A rotary mower has two free-swinging blades. The part wanted carries them round under the spindle.

Measured from the spindle's axis and the underside of its flange:
- Flange 88 mm across; below it a spigot of 28 mm, 9 mm long, and two pins of 10 mm on a circle of 64 mm that stand out 8 mm.
- One M16 bolt with a washer of 78 mm holds the part from below.
- The blades pivot at a radius of 260 mm, on bushes with spigots of 20 mm, 9 mm long, entered from below.
- At 2,250 rpm each pivot is pulled outward with 10 kN. Peak torque is 61 N m.
- If the deck is lowered on a stone, 1.4 kN may lift one pivot.
- Grit, sap and stones wear it.
- 300 a year.

Spigots 9 mm long must not stand through, or the bolts would clamp them instead of the part. A 10 mm plate suits them all. S355 bends before it cracks, which is what I want in something that turns at 2,250 rpm.

The pull is easy: beside a pivot hole 47 mm of width remain, and 10,000/(47 × 10) = 21 N/mm². The blades are 5 mm thick and hang 0.5 mm under the plate, so the pull acts 8 mm below its middle and bends it too: 10,000 × 8/(47 × 10²/6) = 102, which makes 123 N/mm² of the 355 that S355 bears. The stone is the harder case. At the flange's edge it bends the plate with 1,400 × 216 N mm. The plate is about 114 mm wide there, so it sees 159 N/mm². If the blades are turning, their pull bends it the same way and adds 10,000 × 8/(114 × 10²/6) = 42 and 10,000/(114 × 10) = 9, which makes 210. At the pivots' width of 67 all along it would be 271 + 72 + 15 = 358, more than S355 bears, so the outline widens toward the middle, to 122 mm.

Outline and holes are laser-cut in one go, which keeps both pivots equally far from the centre for balance. The edges are brushed to a 0.3 mm break, so that the powder coat holds on them.

CAD program (build123d, mm):

```python
"""Carrier. z = 0 is its underside; the spindle's flange lies on its top, at z = 10. The pivots lie on x."""

import math
from build123d import *

SIDES = (-1, 1)  # left, right
EDGE_BREAK, RELIEF_L = 0.3, 8  # on the cut edges of large sheet pieces, except in bend reliefs up to this long


def sin(degrees):
    return math.sin(math.radians(degrees))


def cos(degrees):
    return math.cos(math.radians(degrees))


def ring(diameter, count, start=0):
    """Places on a bolt circle."""
    return [(diameter / 2 * cos(start + 360 * k / count), diameter / 2 * sin(start + 360 * k / count)) for k in range(count)]


BLADE_PIVOT = 260
BUSH_SPIGOT = 20
CARRIER_SPIGOT = 28
CARRIER_T = 10
DRIVE_PINS = ring(64, 2, 0)


def rounded(points, radii, close):
    """Edges through points, each corner rounded by its radius, or chamfered if that is negative."""
    points, runs = [Vector(p) for p in points], []
    for k, (p, r) in enumerate(zip(points, radii)):
        if not r or not close and k in (0, len(points) - 1):
            runs.append([p])
            continue
        a, b = (points[k - 1] - p).normalized(), (points[(k + 1) % len(points)] - p).normalized()
        half = math.radians(a.get_angle(b)) / 2
        reach = -r if r < 0 else r / math.tan(half)
        crown = [p + (a + b).normalized() * (r / math.sin(half) - r)] if r > 0 else []
        runs.append([p + a * reach, *crown, p + b * reach])
    edges = []
    for k, run in enumerate(runs):
        if len(run) > 1:
            edges.append(Edge.make_three_point_arc(*run) if len(run) == 3 else Edge.make_line(*run))
        after = runs[(k + 1) % len(runs)][0]
        if (close or k < len(runs) - 1) and (after - run[-1]).length > 1e-6:
            edges.append(Edge.make_line(run[-1], after))
    return edges


def outline(*corners):
    """A face with corners (x, y) or (x, y, radius)."""
    face = Face(Wire(rounded([c[:2] for c in corners], [c[2] if len(c) > 2 else 0 for c in corners], True)))
    return face if face.normal_at().Z > 0 else -face


def mirrored(*half):
    """The corners of an outline that is symmetric about x, from those on one side."""
    return [*half, *[(c[0], -c[1], *c[2:]) for c in half[::-1]]]


def holes(diameter, places):
    """Round holes in the open sketch."""
    with Locations(*places):
        Circle(diameter / 2, mode=Mode.SUBTRACT)


def break_edges(sheet, size, vent=0):
    """Chamfers the open sheet piece on both faces: its outline, its cut-outs, and its round holes of the diameter vent. With size 0 it stays as the laser leaves it."""
    if not size:
        return
    faces_at, rims = {}, []
    for face in sheet.faces():
        for edge in face.edges():
            faces_at.setdefault(edge, []).append(face)
    skin = list(sheet.faces().filter_by(GeomType.PLANE).sort_by(SortBy.AREA)[-2:])
    for face in skin:  # grows over the bends
        for edge in face.edges():
            other = next(f for f in faces_at[edge] if f != face)
            if face.normal_at(edge @ 0.5).dot(other.normal_at(edge @ 0.5)) > 0.999:
                skin += [other] * (other not in skin)
            elif math.isclose(2 * edge.radius, vent) if edge.is_closed else edge.length > RELIEF_L:
                rims.append(edge)
    chamfer(rims, size)


edge_break = EDGE_BREAK

half = [(-BLADE_PIVOT - 32, 30, 28), (0, 62, 200), (BLADE_PIVOT + 32, 30, 28)]
with BuildPart() as carrier:
    with BuildSketch():
        add(outline(*mirrored(*half)))
        holes(CARRIER_SPIGOT + 0.3, [(0, 0)])
        holes(10.3, DRIVE_PINS)
        holes(BUSH_SPIGOT + 0.3, [(s * BLADE_PIVOT, 0) for s in SIDES])
    extrude(amount=CARRIER_T)
    break_edges(carrier, edge_break)

result = carrier.part
```
